A servo motor drives a grease-packed reducer directly in a robot's elbow. One piece joins the two and closes the reducer's back. Datum: the back of the reducer's flange; the motor lies on the negative side.

- Reducer: 80 mm flange, 54 mm recess 2 mm deep, eight M4 screws on a 71 mm circle, the first at 22.5°. They run on into the housing.
- Housing: 80 mm seat, 4 mm deep, which must centre the assembly.
- Motor: 30 mm pilot 2.5 mm long, four M4 screws on a 46 mm circle through a 5 mm flange. Its shaft has its own seal, and a shoulder 3 mm from the motor's face.
- The reducer's input hub, 18 mm across, rests on that shoulder and must begin at −5 mm.
- Grease must reach neither the motor nor the housing.
- The motor is earthed by its lead. The housing is earthed from the motor through this part, and its seat is free of paint.
- Peak torque 43 N m.
- 500 a year.

The hub fixes the thickness: it begins at −5 mm on a shoulder 3 mm from the motor's face, so that face lies at −8 mm. The adapter is an 8 mm disc of 6061-T6, turned so that both pilots share one axis, and left bare to carry the earth.

Its 79.96 mm rim sits in the housing's seat, and a 53.96 mm spigot, 1.7 mm high, centres the reducer. The motor's pilot enters a 30 mm bore, which steps down to 20 mm to clear the hub by 1 mm all round. Grease can pass through that gap to the motor's face, where the shaft's own seal keeps it out of the motor.

Each face has a groove 2 mm wide and 1.15 mm deep for an O-ring of 1.5 mm cord, which squeezes it by 23%. The motor's threads lie inside the reducer's O-ring, where the grease is, so they are blind. They are 6.2 mm deep in metal that is 9.7 mm thick there, with a closed floor of about 1.5 mm. The eight outer holes pass right through.

The spigot is 0.3 mm lower than the recess is deep, so with ±0.1 mm on each it stays at least 0.1 mm off the bottom and the reducer's flange lies on the disc. A spigot as high as the recess is deep could bottom first and hold the flange up to 0.2 mm off the disc, which cuts that O-ring's squeeze to 10%.

The model, in CadQuery:

```python
"""Adapter 17."""

import math
import cadquery as cq

LEAD_IN = 0.5
DRILL_POINT = math.tan(math.radians(20))
PILOT_PLAY = 0.04  # comes off a made spigot
PITCH = 0.7  # M4
CLEARANCE = 4.5

# Motor
MOTOR_PILOT_D = 30
MOTOR_PILOT = 2.5
MOTOR_PCD = 46
MOTOR_SCREW = 4
MOTOR_O_RING = 33  # under its flange

# Reducer
SIZE_D = 80
SIZE_PCD = 71
RECESS = 54  # takes the adapter's spigot
SIZE_O_RING = 57
ADAPTER = 8
HUB_D = 18

SPIGOT = 1.7  # the reducer's recess is 2 deep, so the flange seats before the spigot bottoms
O_RING_CORD, O_RING_GROOVE = 1.5, (2, 1.15)  # 23% squeeze, 77% fill


def o_ring_groove(o_ring, z, depth):
    d, width = o_ring + O_RING_CORD, O_RING_GROOVE[0]
    return (
        cq.Workplane("XY", origin=(0, 0, z))
        .circle((d + width) / 2)
        .circle((d - width) / 2)
        .extrude(depth)
    )


def adapter():
    """Joins a motor to its reducer, with an O-ring to each; z = 0 is the back of the reducer's flange. It stays bare, to earth the link."""
    t, c = ADAPTER, LEAD_IN
    flange_r = (SIZE_D - PILOT_PLAY) / 2
    spigot_r = (RECESS - PILOT_PLAY) / 2
    spigot_c = SPIGOT / 4
    pilot_r = MOTOR_PILOT_D / 2
    pilot_z = MOTOR_PILOT + 0.5 - t
    bore_r = (HUB_D + 2) / 2

    outside = [
        (flange_r - c, -t),
        (flange_r, -t + c),
        (flange_r, -c),
        (flange_r - c, 0),
        (spigot_r, 0),
        (spigot_r, SPIGOT - spigot_c),
        (spigot_r - spigot_c, SPIGOT),
    ]
    inside = [
        (bore_r + c, SPIGOT),
        (bore_r, SPIGOT - c),
        (bore_r, pilot_z + c),
        (bore_r + c, pilot_z),
        (pilot_r, pilot_z),
        (pilot_r, -t + c),
        (pilot_r + c, -t),
    ]
    body = (
        cq.Workplane("XZ")
        .polyline(outside + inside)
        .close()
        .revolve(360, (0, 0, 0), (0, 1, 0))
    )

    screws = (
        cq.Workplane("XY")
        .polarArray(SIZE_PCD / 2, 22.5, 360, 8)
        .circle(CLEARANCE / 2)
        .extrude(-(t + 1))
    )
    body = (
        body.cut(screws)
        .cut(o_ring_groove(SIZE_O_RING, 0, -O_RING_GROOVE[1]))
        .cut(o_ring_groove(MOTOR_O_RING, -t, O_RING_GROOVE[1]))
    )

    # blind, since the grease lies behind them
    r, core = MOTOR_SCREW / 2, (MOTOR_SCREW - PITCH) / 2
    depth = t - 1.8
    drill_depth = depth + 2 * PITCH
    tap = (
        cq.Workplane("XZ", origin=(MOTOR_PCD / 2, 0, -t))
        .polyline([
            (0, 0),
            (r, 0),
            (r, depth),
            (core, depth),
            (core, drill_depth),
            (0, drill_depth + DRILL_POINT * core),
        ])
        .close()
        .revolve(360, (0, 0, 0), (0, 1, 0))
    )
    for angle in (45, 135, 225, 315):
        body = body.cut(tap.rotate((0, 0, 0), (0, 0, 1), angle))
    return body


result = adapter()
```
